We need a link that carries a servo horn's swing to a lever of equal length on a small robot arm, 800 a year. There are two in each arm, both the same.

The two pins are parallel and 46 mm apart. Running pins are 2.95 mm in diameter. In one of the two links, one end instead holds a pin with a 3.04 mm press seat, 1.5 mm long. The tightest running end has 2.0 mm between the pin's shoulder and its retaining clip, and wants about 0.5 mm of that as end play. The clip is 6 mm across and bears on the link.

The load is 35 N, push or pull, when the servo stalls at the end of its swing. It reverses all day, indoors, without oil.

A flat link fits the 2 mm slot and needs no bending. I cut it by laser from 1.5 mm aluminium 5052, which leaves the 0.5 mm of end play before coating and matches the press seat's length.

Pushing is the harder case. A strip 5 mm wide and 1.5 thick buckles at π² × 70,000 × 1.41 / 46² = 460 N, thirteen times the load. At the eyes, 2 mm of metal stands each side of the hole, so the stress is 35 / 6 = 6 MPa.

The eyes are 7 mm across, wider than the strip, so that the 6 mm clip has a full face to run on. Both holes are reamed to 3 mm: a running fit for one pin and a press for the other, so one part serves both places. Their rims are chamfered 0.3 mm on one face, where the pressed pin enters. Powder coat goes on before the holes are reamed: 0.06 mm of it on their walls would leave 2.88 mm, too tight for the 2.95 mm pin.

CAD program (build123d, mm):

```python
"""Pushrod."""

from build123d import *

SHEET = 1.5
SMALL_CHAMFER = 0.3
PUSHROD_LENGTH = 46
ROD_PIN = 3
ROD_END, ROD_WIDTH = 3.5, 5


def span(x0, x1, y0, y1):
    """A rectangle by its limits."""
    return Pos((x0 + x1) / 2, (y0 + y1) / 2) * Face.make_rect(abs(x1 - x0), abs(y1 - y0))


with BuildPart() as rod:
    with BuildSketch():
        add(span(0, PUSHROD_LENGTH, -ROD_WIDTH / 2, ROD_WIDTH / 2))
        with Locations((0, 0), (PUSHROD_LENGTH, 0)):
            Circle(ROD_END)
            Circle(ROD_PIN / 2, mode=Mode.SUBTRACT)
    extrude(amount=SHEET)
    chamfer(rod.faces().sort_by(Axis.Z)[-1].inner_wires().edges(), SMALL_CHAMFER)

result = rod.part
```
